Two magnets stop and hold the upper ends of a cabinet's pair of doors. This piece carries them under the cabinet's top.

Datum: the rear edge of the top's front lip, at its underside, on the cabinet's centre line.

- Lip: 0.8 mm steel, 20 mm from front to rear, running the full width. Above it is a hollow 18 mm high.
- Magnets: 10 mm across, with M3 studs 7 mm long and lock nuts. They seat on a vertical plane 5 mm behind the datum, with axes 13 mm below it and 9 mm either side of centre.
- Push on the shut doors: 120 N rearward, possibly all on one magnet. The lip must stay under 138 MPa.
- Pull on opening: 4 N a magnet.
- Joined to the top before coating; 3,000 a year.

The thin lip is the weak member here, so the bracket's first task is to spread the push. Taken at the lip's mid-thickness, 120 N acts on a 13.4 mm arm. Over 160 mm of 0.8 sheet that gives 94 MPa on average. Over 40 mm alone the average would be four times as much and past yield. So the bracket is 160 mm wide.

It is an angle of 1.5 mm DC01. The foot lies on top of the lip, inside the hollow, and overlaps it by 13 mm for spot welds. The other leg hangs down behind the lip, with its front face on the magnets' seating plane. A push on one magnet reaches the bracket's own fold, on a 14.6 mm arm, before it has spread far: at 45° to each side it covers some 39 mm there. That gives about 120 MPa, still under the 140 at which the softest DC01 yields.

The lip's peak is still open. By the foot's front edge, 18 mm further on, the same 45° covers 75 mm, and the lip there would see 94 × 160 / 75 = 200 MPa, over the 138 allowed. The angle's stiffness against twisting spreads the push further, but how far is not shown. So before the first batch, push one magnet of a welded top with 120 N, with a strain gauge set front to rear under the lip, just ahead of the foot and in line with that magnet. If it reads over 0.0006, the lip is past 138 MPa, and the bracket must be folded from 2 mm, which is 2.4 times as stiff in twist; the 7 mm studs still reach through their nuts.

Two 3.4 mm holes take the studs. The leg runs 7 mm below their axes, so the magnets are backed over their whole face. At 3,000 a year it is laser cut and folded, and coated with the top.

CAD program (CadQuery, mm):

```python
"""Catch bracket. The origin is on the magnets' seating plane, 5 mm behind the rear edge of the top's front lip and level with the lip's underside."""

import cadquery as cq

BOTH = (-1, 1)
SHEET, PLATE = 0.8, 1.5  # thickness of panels and frames, and of fittings
CORNER = 2  # radius at the corners of fittings
EYE = 7
MAGNET_X = 9
MAGNET_DROP = 13
MAGNET_HOLE = 3.4
CATCH_W, CATCH_FOOT = 160, 18  # it spreads a push on the doors along the top's lip

bracket = (
    cq.Workplane("YZ")
    .polyline([
        (PLATE, -MAGNET_DROP - EYE),
        (PLATE, SHEET + PLATE),
        (-CATCH_FOOT, SHEET + PLATE),
        (-CATCH_FOOT, SHEET),
        (0, SHEET),
        (0, -MAGNET_DROP - EYE),
    ])
    .close()
    .extrude(CATCH_W / 2, both=True)
)

# the bend: its inside radius is the plate's thickness
bracket = bracket.edges("|X and >Y and >Z").fillet(2 * PLATE)
bracket = bracket.edges(cq.selectors.NearestToPointSelector((0, 0, SHEET))).fillet(PLATE)

bracket = bracket.edges("|Y and <Z").fillet(CORNER)

magnet_holes = (
    cq.Workplane("XZ")
    .pushPoints([(s * MAGNET_X, -MAGNET_DROP) for s in BOTH])
    .circle(MAGNET_HOLE / 2)
    .extrude(-2 * PLATE)
)

result = bracket.cut(magnet_holes)
```
